The 230 V gear of a mobile downdraft welding table sits inside its fan cabinet, amid the exhaust air, and needs a closed, earthed housing there. It goes behind a 215 × 174 mm window in the right wall. Datum: the window's centre on the wall's inner face; x to the rear, y up, depth inward.

- On the housing's back: a rail for devices 80 mm high, M4 at (−42, −44) and (82, −44); a pressure switch 54 mm deep, M4 at (−3, 43) and (93, 43); a capacitor's M8 stud at (−75, 63); an M5 earth stud at (96, −7).
- A lamp in the window's cover reaches 40 mm deep, over the pressure switch.
- From below: M20 glands at x = 60 and 98, 50.5 deep.
- From above: 12 mm grommets at x = 30 and 60, 75.5 deep; M12 gland at x = −30, 70.5 deep.

The M4 screws are driven through the window. We need 400 a year.

Live parts in moving air call for a closed metal box that can be earthed. One blank of 1.5 mm DC01 is laser cut, folded and welded shut at its corners. It is powder coated together with the wall, after it is spot welded there, because the coat would insulate the joint.

Outside it measures 262 × 222 mm. Its walls stand at least 22 mm beyond the window's edges, and about 25 mm stays free under the 80 mm devices for their wires.

It is 110 mm deep, which leaves 108.5 mm between its back and the wall. The pressure switch and the lamp in front of it take 54 + 40 = 94 mm, so 14.5 mm remains between them.

An 18 mm flange turns outward on all four sides. There it can be spot welded to the wall without narrowing the inside.

The M4 screws are driven from the window, with no hand behind the box. Their holes are therefore 5.4 mm, for press-in nuts. The earth stud is pressed into a 5 mm hole, and the capacitor's stud passes one of 9 mm.

CAD program (CadQuery, mm):

```python
"""Control box. Its floor is the housing's back; the floor's outside is z = 0, and z runs toward the wall. x and y start at the window's centre.
The places below are in the whole table's coordinates; on_panel and depth turn them into the box's. Its corners are welded shut, and its flanges are spot welded to the wall"""

from math import sqrt
import cadquery as cq

SHEET = 1.5
SEAM = 0.2  # between folded edges that are welded
CLEAR = {4: 4.5, 5: 5.5, 6: 6.6, 8: 9, 10: 11}
CLINCH = {4: (5.4, 7.9, 2), 5: (6.4, 8.7, 2), 6: (8.7, 11, 4)}  # hole, body, height
HALF_W = 332
PANEL_AT = (130, 279)
GLAND_HOLE = 20.5
BOX_SIZE = (262, 222)
BOX_D = 110
BOX_FLANGE = 18
BOX_X = HALF_W - SHEET - BOX_D + SHEET  # the floor inside the box
RAIL_AT = (150, 235)
RAIL_SCREWS = 124
CAPACITOR_AT = (55, 342)
SENSOR_AT = (175, 322)
SENSOR_SCREWS = 96
EARTH_AT = (226, 272)
BOX_GLANDS = (190, 228)
BOX_GLAND_X = 280
PILOT_AT = (260, 100)
PILOT_HOLE = 12.5
HOSE_X = 255
HOSE_PITCH = 30
GROMMET_HOLE = 12


def flange(reach, half, t=SHEET):
    """A wall whose outside is at y = reach, with its bend from the floor and its lip turned outward. half is half the floor's flat along the wall."""
    r, s = 2 * t, sqrt(0.5)  # a bend's outer radius, and its middle
    top = BOX_D - r
    y0, y1 = reach - r, reach + t  # the centres of the bends
    bend = (
        cq.Workplane("YZ")
        .moveTo(y0, 0)
        .threePointArc((y0 + r * s, r - r * s), (reach, r))
        .lineTo(reach - t, r)
        .threePointArc((y0 + t * s, r - t * s), (y0, t))
        .close()
        .extrude(half - SEAM, both=True)
    )
    wall = (
        cq.Workplane("YZ")
        .moveTo(reach - t / 2, (r + top) / 2)
        .rect(t, top - r)
        .extrude(half + t - SEAM / 2, both=True)
    )
    lip = (
        cq.Workplane("YZ")
        .moveTo(reach - t, top)
        .lineTo(reach, top)
        .threePointArc((y1 - t * s, top + t * s), (y1, top + t))
        .lineTo(reach - t + BOX_FLANGE, top + t)
        .lineTo(reach - t + BOX_FLANGE, BOX_D)
        .lineTo(y1, BOX_D)
        .threePointArc((y1 - r * s, top + r * s), (reach - t, top))
        .close()
        .extrude(half, both=True)
    )
    return bend.union(wall).union(lip)


def drill(part, plane, points, d, depth=4):
    """Holes through the sheet at these points."""
    return part.copyWorkplane(plane).pushPoints(points).circle(d / 2).cutBlind(depth)


HOSE_Y = [SENSOR_AT[0] - HOSE_PITCH / 2, SENSOR_AT[0] + HOSE_PITCH / 2]
BOX_SCREWS = [(y + dy, z) for (y, z), pitch in ((RAIL_AT, RAIL_SCREWS), (SENSOR_AT, SENSOR_SCREWS)) for dy in (-pitch / 2, pitch / 2)]


def on_panel(at):
    return (at[0] - PANEL_AT[0], at[1] - PANEL_AT[1])


def depth(x):
    return x - BOX_X + SHEET


w, h = BOX_SIZE
web_w, web_h = w - 4 * SHEET, h - 4 * SHEET
part = cq.Workplane("XY").rect(web_w, web_h).extrude(SHEET)
for reach, half, angle in ((h / 2, web_w / 2, 0), (w / 2, web_h / 2, 90), (h / 2, web_w / 2, 180), (w / 2, web_h / 2, 270)):
    part = part.union(flange(reach, half).rotate((0, 0, 0), (0, 0, 1), angle))

floor = cq.Workplane("XY")
low = cq.Workplane("XZ", origin=(0, -h / 2, 0))
high = cq.Workplane("XZ", origin=(0, h / 2, 0))
part = drill(part, floor, [on_panel(p) for p in BOX_SCREWS], CLINCH[4][0])
part = drill(part, floor, [on_panel(CAPACITOR_AT)], CLEAR[8])
part = drill(part, floor, [on_panel(EARTH_AT)], 5)
part = drill(part, low, [(y - PANEL_AT[0], depth(BOX_GLAND_X)) for y in BOX_GLANDS], GLAND_HOLE, -4)
part = drill(part, high, [(y - PANEL_AT[0], depth(HOSE_X)) for y in HOSE_Y], GROMMET_HOLE)
part = drill(part, high, [(PILOT_AT[1] - PANEL_AT[0], depth(PILOT_AT[0]))], PILOT_HOLE)

result = part
```
